There is a small window in the side of a welding robot's aluminium forearm that must be shut against spatter and dust. It should come off with a hand tool.

Origin at the left fixing thread, x to the right, z up. The casting has two M3 threads, 6 mm deep, at x = 0 and x = 69 mm, both at z = 0. The window spans x 7 to 61 and z −8 to +8 mm. The flat face around it is free from x = −12 to +85 and from z = −18 to +24 mm, but its lower right corner slopes away.

The piece carries no load beyond its own inertia on a fast-moving arm, so keep it light. One per robot, 800 robots a year.

With no load to carry, the cover only has to lie flat and overlap the window. 1.5 mm sheet in 5052-H32 does that, and it is light on the moving arm. It is laser cut, tumbled to take off the sharp edges and powder coated.

It is 26 mm high, so it laps the window by 5 mm above and below. At the ends it runs further, to take in the screws: from x = −6 to 72 mm along the bottom and to 80 mm along the top. The right end is cut at a slant; the corners are rounded to 3 mm.

Two 3.4 mm holes, 69 mm apart, take M3 screws. Both lie outside the window, so the screws clamp the sheet against solid metal and cannot bow it into the opening.

The part in build123d (millimetres):

```python
"""Window cover, drawn lying flat, with its origin on the axis about which the robot's wrist tilts.

The left fixing hole, the brief's datum, is at x = -398, y = -4. The brief's z is y here, and the face on z = 0 lies against the casting.
"""

import math
from collections import namedtuple
from build123d import *

X, Y, Z = Vector(1, 0, 0), Vector(0, 1, 0), Vector(0, 0, 1)
CUT = Mode.SUBTRACT
Holes = namedtuple("Holes", "name at out d depth kind through head pitch", defaults=("drill", False, None, None))  # head: counterbore above at
Seat = namedtuple("Seat", "name at out d high fit back", defaults=(False, 0))  # at: middle of its floor; back: the bore through which it is cut from behind
Flat = namedtuple("Flat", "name level out outline high")  # a milled face or window
Clip = namedtuple("Clip", "d at out toward sleeve", defaults=(None,))  # at: under its screw; toward: from the screw to the cable; sleeve: how far one stands off its middle
Nut = namedtuple("Nut", "flats high hole")
Servo = namedtuple("Servo", "watts torque side flange body cap_d cap pilot pilot_h circle screw shaft shaft_l grams")


def polar(r, angle, about=(0, 0)):
    return about[0] + r * math.cos(math.radians(angle)), about[1] + r * math.sin(math.radians(angle))


def even(count, start=0):
    return [start + 360 * k / count for k in range(count)]


def circle(d, angles, about=(0, 0)):
    return [polar(d / 2, a, about) for a in angles]


def plane(axis, level):
    """The sketch plane across an axis; its coordinates are (y, z), (x, z) or (x, y)."""
    return Plane.YZ.offset(level) if axis.X else Plane.XZ.offset(-level) if axis.Y else Plane.XY.offset(level)


def on(axis, level, points):
    return [plane(axis, level).from_local_coords(p) for p in points]


def corners(*points):
    """An outline from corners (u, v, radius), anticlockwise. An outline is the list of circles that it wraps; hollow ones have a negative radius."""
    wraps = []
    for before, (u, v, r), after in zip(points[-1:] + points[:-1], points, points[1:] + points[:1]):
        a, b = (Vector(u, v) - Vector(before[:2])).normalized(), (Vector(after[:2]) - Vector(u, v)).normalized()
        r = math.copysign(r, a.cross(b).Z)
        centre = Vector(u, v) + Z.cross(a + b) * (r / (1 + a.dot(b)))
        wraps.append((centre.X, centre.Y, r))
    return wraps


def box(u0, u1, v0, v1, r=0):
    return corners((u0, v0, r), (u1, v0, r), (u1, v1, r), (u0, v1, r))


def grown(outline, by):
    return [(u, v, r + by) for u, v, r in outline]


def moved(outline, to, angle=0):
    return [(*polar(math.hypot(u, v), math.degrees(math.atan2(v, u)) + angle, to), *r) for u, v, *r in outline]


def clip_screws(clip):
    """Along x and z. A clamp round a sleeve has a screw on each side."""
    far = clip.at + clip.toward.normalized() * (clip.d + 2 * CLIP_REACH)
    return [(at.X, at.Z) for at in [clip.at] + [far] * (clip.sleeve is not None)]


PITCH = {2.5: 0.45, 3: 0.5, 4: 0.7, 5: 0.8, 6: 1, 8: 1.25, 10: 1.5}
WELD_NUT = {5: Nut(10, 4, 7)}  # DIN 929
LEAD_IN = 0.5
DRILL_POINT = 140
MOTOR = {
    1: Servo(1500, 4.8, 130, 12, 92, 84, 92, 110, 6, 145, 8, 22, 32, 7200),
    2: Servo(2000, 6.4, 130, 12, 112, 88, 62, 110, 6, 145, 8, 22, 32, 8400),
    3: Servo(1000, 3.2, 80, 8, 96, 58, 38, 70, 3, 90, 6, 16, 32, 3500),
    4: Servo(400, 1.27, 60, 8, 98, 46, 56, 50, 3, 70, 4, 14, 30, 1700),
    5: Servo(200, 0.64, 60, 8, 62, 54, 34, 50, 3, 70, 4, 11, 28, 1200),
    6: Servo(100, 0.32, 40, 8, 62, 38, 34, 30, 2.5, 46, 3, 8, 25, 620),
}
MOTOR_PLATE_T = 3
MOTOR_PLATE = {60: box(-44, 44, -31, 31, 13), 40: box(-34, 34, -21, 21, 6)}  # by the motor's side
MOTOR_PLATE_SLOTS = {60: [(u, v) for u in (-38, 38) for v in (-13, 13)], 40: [(u, v) for u in (-28, 28) for v in (-13, 13)]}
BELT_TRAVEL = 3
CLIP_REACH = 9
HOSE_D = 14
HOSE_SPACER = 12
BOX_SPACER = 30
WRAP_D = 18
PLATE_T = 2.5  # black covers
BASE_REAR = -235
CONNECTOR_PLATE = box(-73, 73, 2, 121, 6)
CONNECTOR_PLATE_BOLTS = [(y, z) for y in (-66, 66) for z in (9, 113)]
PANEL_T, POWER_AT, SIGNAL_AT, FEED_AT, GAS_AT, CELL_AT = 4, (-14.5, 36), (54, 36), (54, 66), (31, 70), (42, 96)
POWER_BODY, POWER_BOLTS = box(-40.5, 40.5, -17, 17, 2), [(u, v) for u in (-51.5, 51.5) for v in (-16, 16)]  # size 16 B to EN 175301-801
SIGNAL_BODY, SIGNAL_BOLTS = 17, [(u, v) for u in (-8, 8) for v in (-8, 8)]  # M17 flange socket
GAS_THREAD = 14
CELL_THREAD = 20
TONGUE_Z = 13  # it carries the earth bar and the harness's first clip, which come out with the connector plate
TONGUE = corners((BASE_REAR, -14, 0), (-126, -14, 5), (-126, 28, 5), (-156, 28, 5), (-156, 47, 3), (BASE_REAR, 47, 0))
BAR_AT = (-195, 40)
BAR_BOLTS = [(-33, 0), (33, 0)]
BOARD_AT = (-20, 83)
BOARD_HOLES = [(u, v) for u in (-33, 33) for v in (-20, 20)]
BASE_COVER_R = 142
BASE_COVER_T = 2
BASE_COVER_BOLTS = circle(275, even(4, 45))
BASE_CLIP = Clip(20, Vector(-135, 19, TONGUE_Z + PANEL_T), Z, -Y)
DUCT_Y = -155
DUCT_BOLTS = [(-69, 238), (-68, 186), (104, 188), (148, 232), (50, 268)]
GUARD_END = (-118, 198)
GUARD_R = 26
DUCT_COVER = [(*GUARD_END, GUARD_R + 5), *corners((-118, 166, 0), (-70, 175, 30), (103, 175, 6), (154, 206, 25), (161, 244, 25), (136, 275, 25), (88, 282, 60), (-40, 267, 30), (-130, 226, 0))[1:-1]]
TERMINAL_AT, TERMINAL_BOLTS = (22, 200), [(22, -8), (22, 8)]
DUCT_HOSE_CLIP = Clip(HOSE_D, Vector(38, DUCT_Y - PLATE_T - HOSE_SPACER, 256), -Y, -X)
ARM_OUTER = -137
ARM_COVER = corners((-98, 104, 5), (38, 118, 5), (38, 436, 5), (-98, 450, 5))
ARM_COVER_BOLTS = [(31, 128), (31, 277), (31, 426), (-88, 118), (-88, 277), (-88, 438)]
ARM_HOSE_CLIPS = [Clip(WRAP_D, Vector(x, ARM_OUTER - PLATE_T - HOSE_SPACER, z), -Y, -X, sleeve) for x, z, sleeve in ((-8, 146, -11), (-18, 418, 11))]
BOX_Y = -112
CABLE_BOX = corners((105, 118, 12), (215, 118, 22), (215, 277, 10), (105, 277, 10))
BOX_BOLTS = [(113, 150), (204, 130), (207, 269), (113, 269)]
BOX_HOSE_CLIP = Clip(WRAP_D, Vector(184, BOX_Y - PLATE_T - BOX_SPACER, 140), -Y, Vector(-0.9, 0, 0.45), 0)
FEED_THROUGH_AT, FEED_THROUGH_ANGLE, FEED_THROUGH_BOLTS = (135, 251), -50, [(8, 20), (13, -18)]
HUMP = corners((-426, 46, 20), (-234, 46, 20), (-234, 130, 20), (-426, 130, 20))
LID_BOLTS, LID_T = [(-415, 57), (-415, 119), (-245, 57), (-245, 119), (-318, 53), (-318, 123)], 2
WINDOW_COVER = corners((-404, -17, 3), (-326, -17, 3), (-318, 9, 3), (-404, 9, 3))
WINDOW_BOLTS, WINDOW_T = [(-398, -4), (-329, -4)], 1.5
MARK_PLATE = corners((-420, -33, 1), (-402, -33, 1), (-402, -23, 1), (-411, -23, 1), (-411, 20, 1), (-420, 20, 5))


def arcs(outline):
    """The arcs (start, end, centre, signed radius) of an outline; straight lines join them."""
    normals = []
    for (u0, v0, r0), (u1, v1, r1) in zip(outline, outline[1:] + outline[:1]):
        angle = math.atan2(v1 - v0, u1 - u0) - math.acos((r0 - r1) / math.hypot(u1 - u0, v1 - v0))
        normals.append(Vector(math.cos(angle), math.sin(angle)))
    return [(Vector(u, v) + a * r, Vector(u, v) + b * r, Vector(u, v), r) for (u, v, r), a, b in zip(outline, normals[-1:] + normals[:-1], normals)]


def sketch(outline):
    if len(outline) == 1:
        return Face(Wire.make_circle(outline[0][2], Plane(outline[0][:2])))
    edges, bends = [], arcs(outline)
    for (start, end, centre, r), following in zip(bends, bends[1:] + bends[:1]):
        if r:
            edges.append(Edge.make_tangent_arc(start, Z.cross(start - centre) / r, end))
        edges.append(Edge.make_line(end, following[0]))
    return Face(Wire(edges))


def prism(outline, axis, start, end, draft=0, edge=0, to=None):
    """An outline drawn out along an axis; it narrows by the draft, or to a second outline, and its far rim has the radius edge."""
    first = plane(axis, start) * sketch(outline)
    if draft or to:
        last = plane(axis, end) * sketch(to or grown(outline, -abs(end - start) * math.tan(math.radians(draft))))
        solid = Solid.make_loft([first.outer_wire(), last.outer_wire()], ruled=True)
    else:
        solid = Solid.extrude(first, plane(axis, end).origin - plane(axis, start).origin)
    return solid.fillet(edge, [e for e in solid.edges() if abs(plane(axis, end).to_local_coords(e @ 0.5).Z) < 1e-4]) if edge else solid


def pad(outline, axis, start, end, draft=0, edge=0):
    add(prism(outline, axis, start, end, draft, edge))


def pocket(outline, axis, start, end, draft=0, edge=0):
    add(prism(outline, axis, start, end, draft, edge), mode=CUT)


def bosses(points, d, axis, start, end, draft=0, edge=0, mode=Mode.ADD):
    add([prism([(*p, d / 2)], axis, start, end, draft, edge) for p in points], mode=mode)


def pierce(points, d, axis, start, end):
    bosses(points, d, axis, start, end, mode=CUT)


def frame(at, z, x=None):
    x = x or (Z if z.X and z.Y else Y if z.X else X)
    return Plane(at, x_dir=x, z_dir=z).location


def revolved(profile, at=(0, 0, 0), axis=Z):
    """A profile of corners (radius, height[, fillet]) turned about an axis."""
    section = Plane.XZ * sketch(corners(*[(*p, 0)[:3] for p in profile]))
    return frame(at, axis) * Solid.revolve(section, 360, Axis.Z)


def point_length(d):
    return d / 2 / math.tan(math.radians(DRILL_POINT / 2))


def drilled(holes):
    """The drill's diameter and its depth at full diameter."""
    if holes.kind == "tap":
        pitch = holes.pitch or PITCH[holes.d]
        return round(holes.d - pitch + 0.01, 1), holes.depth + (3.5 if holes.through else 2) * pitch
    return (holes.d - (0.5 if holes.d > 13 else 0.2), holes.depth + 1) if holes.kind == "ream" else (holes.d, holes.depth + 0.15 * holes.through)


def removed(cut):
    """The solids that a machined feature takes away."""
    if isinstance(cut, Flat):
        return [prism(cut.outline, cut.out, cut.level, cut.level + cut.high * sum(cut.out))]
    r = cut.d / 2
    if isinstance(cut, Seat):
        mouth = [(r, cut.high - LEAD_IN), (r + LEAD_IN, cut.high), (r + LEAD_IN, cut.high + 0.2), (0, cut.high + 0.2)] if cut.fit and cut.d > 20 else [(r, cut.high), (0, cut.high)]
        return [revolved([(0, 0), (r, 0), *mouth], cut.at, cut.out)]
    d, depth = drilled(cut)
    full = depth - 1.5 * (cut.pitch or PITCH[cut.d]) if cut.kind == "tap" and cut.through else cut.depth
    profile = [(0, -depth - point_length(d)), (d / 2, -depth)] + ([(d / 2, -full), (r, -full)] if d < cut.d else [])
    profile += [(r, 0), (cut.head[0] / 2, 0), (cut.head[0] / 2, cut.head[1]), (0, cut.head[1])] if cut.head else [(r, 0.2), (0, 0.2)]
    return [revolved(profile, at, cut.out) for at in cut.at]


def machine(*cuts):
    if cuts:
        add([solid for cut in cuts for solid in removed(cut)], mode=CUT)


def flat_piece(outline, thickness, holes=(), windows=(), cuts=()):
    """A laser-cut plate; holes are (points, diameter)."""
    with BuildPart() as plate:
        pad(outline, Z, 0, thickness)
        for points, d in holes:
            pierce(points, d, Z, 0, thickness)
        for window in windows:
            pocket(window, Z, 0, thickness)
        machine(*cuts)
    return plate.part


COVER_NUTS = {
    "Duct cover": [(DUCT_HOSE_CLIP.at.X, DUCT_HOSE_CLIP.at.Z), *moved(TERMINAL_BOLTS, TERMINAL_AT)],
    "Arm cover": [p for clip in ARM_HOSE_CLIPS for p in clip_screws(clip)],
    "Box cover": [*clip_screws(BOX_HOSE_CLIP), *moved(FEED_THROUGH_BOLTS, FEED_THROUGH_AT, FEED_THROUGH_ANGLE)],
}


def motor_plate(side, motor):
    slots = [[(u - BELT_TRAVEL / 2, v, 2.25), (u + BELT_TRAVEL / 2, v, 2.25)] for u, v in MOTOR_PLATE_SLOTS[side]]
    return MOTOR_PLATE[side], MOTOR_PLATE_T, [([(0, 0)], motor.pilot + 0.3), (circle(motor.circle, even(4, 45)), motor.screw + 0.5)], slots, []


PLATES = {  # outline, thickness, holes, windows, drilled holes
    "connector_plate": (CONNECTOR_PLATE, PANEL_T, [(CONNECTOR_PLATE_BOLTS, 5.5), ([SIGNAL_AT, FEED_AT], SIGNAL_BODY + 0.3)], [moved(grown(POWER_BODY, 0.5), POWER_AT)],
                        [Holes("board holes", on(Z, PANEL_T, moved(BOARD_HOLES, BOARD_AT)), Z, 3.4, PANEL_T, through=True),
                         Holes("power socket threads", on(Z, PANEL_T, moved(POWER_BOLTS, POWER_AT)), Z, 4, PANEL_T, "tap", True),
                         Holes("round socket threads", on(Z, PANEL_T, moved(SIGNAL_BOLTS, SIGNAL_AT) + moved(SIGNAL_BOLTS, FEED_AT)), Z, 2.5, PANEL_T, "tap", True),
                         Holes("gas union thread", on(Z, PANEL_T, [GAS_AT]), Z, GAS_THREAD, PANEL_T, "tap", True, pitch=1),
                         Holes("battery holder thread", on(Z, PANEL_T, [CELL_AT]), Z, CELL_THREAD, PANEL_T, "tap", True, pitch=1)]),
    "base_cover": ([(0, 0, BASE_COVER_R)], BASE_COVER_T, [(BASE_COVER_BOLTS, 4.5)], [], []),
    "clip_tongue": (TONGUE, PANEL_T, [], [], [Holes("clip and bar threads", [BASE_CLIP.at - Z * TONGUE_Z, *on(Z, PANEL_T, moved(BAR_BOLTS, BAR_AT))], Z, 5, PANEL_T, "tap", True)]),
    "duct_cover": (DUCT_COVER, PLATE_T, [(DUCT_BOLTS, 5.5), (COVER_NUTS["Duct cover"], WELD_NUT[5].hole)], [], []),
    "arm_cover": (ARM_COVER, PLATE_T, [(ARM_COVER_BOLTS, 5.5), (COVER_NUTS["Arm cover"], WELD_NUT[5].hole)], [], []),
    "box_cover": (grown(CABLE_BOX, -1.5), PLATE_T, [(BOX_BOLTS, 5.5), ([FEED_THROUGH_AT], 20.5), (COVER_NUTS["Box cover"], WELD_NUT[5].hole)], [], []),
    "motor_lid": (grown(HUMP, -1.5), LID_T, [(LID_BOLTS, 4.5)], [], []),
    "window_cover": (WINDOW_COVER, WINDOW_T, [(WINDOW_BOLTS, 3.4)], [], []),
    "zero_mark_plate": (MARK_PLATE, WINDOW_T, [], [], []),
    "large_motor_plate": motor_plate(60, MOTOR[5]),
    "small_motor_plate": motor_plate(40, MOTOR[6]),
}

result = flat_piece(*PLATES['window_cover'])
```
